Each string of a five-string bass passes over one of these, and its sounding length ends there. One design should serve all five strings, which makes 30,000 a year.

Strings are 1.1 to 3.3 mm thick and lie 16.5 mm apart. The five parts stand in a row between rails 82.6 mm apart, whose middle is 2.3 mm to the treble side of the middle string.

Heights are from the bridge's floor. The string's underside lies at 8.8 to 10.1 mm, depending on the string, and must adjust by 1.5 mm up and down. Two M3 × 8 set screws standing on the floor do this. An M3 screw from behind, 4.6 mm to the treble side of the string and 3.3 mm below its underside, moves the part along the string. A 4.3 mm spring around that screw pushes the part forward.

The string presses down with up to about 120 N. Expect sweat, and sliding steel windings at every tuning.

A plain barrel needs only a lathe and a drilling jig, and its round top gives the string a clear line of contact. I turn it in brass, 8 mm across, and plate it against sweat.

At 16.3 mm long, neighbours have 0.2 mm between them and the row fits the rails. That puts the barrel's middle 2.3 mm to the treble side of its string. The string groove therefore lies 2.3 mm to one side of the middle, and the hole for the length screw 2.3 mm to the other.

The groove runs all round, so it is turned. It is 0.7 mm deep with a 1.75 mm radius, which seats even the 3.3 mm string. The lowest string's barrel then clears the floor by 1.5 mm, just the adjustment asked for.

The height screws go in M3 holes 5.9 mm either side of the middle. There they clear the thickest string by about 0.4 mm and still leave 0.7 mm of brass at the ends.

The model, in CadQuery:

```python
"""Saddle. A barrel along Z; on the bridge its X points down."""

import cadquery as cq

SADDLE_D, SADDLE_L, GROOVE_DEPTH, GROOVE_R = 8, 16.3, 0.7, 1.75
SADDLE_SHIFT, LENGTH_SCREW_X, HEIGHT_SCREW_X = 2.3, 2.3, 5.9  # saddle from its string; screws from the saddle's middle

groove = (
    cq.Workplane("XZ")
    .moveTo(SADDLE_D / 2 - GROOVE_DEPTH + GROOVE_R, -SADDLE_SHIFT)
    .circle(GROOVE_R)
    .revolve(360, (0, 0, 0), (0, 1, 0))
)
height_screws = (
    cq.Workplane("YZ")
    .pushPoints([(0, z) for z in (-HEIGHT_SCREW_X, HEIGHT_SCREW_X)])
    .circle(1.5)
    .extrude(SADDLE_D, both=True)
)
length_screw = (
    cq.Workplane("XZ")
    .moveTo(0, LENGTH_SCREW_X)
    .circle(1.5)
    .extrude(SADDLE_D, both=True)
)

saddle = (
    cq.Workplane("XY")
    .cylinder(SADDLE_L, SADDLE_D / 2)
    .faces(">Z")
    .edges()
    .chamfer(0.3)
    .cut(groove)
    .cut(height_screws)
    .cut(length_screw)
)

result = saddle
```
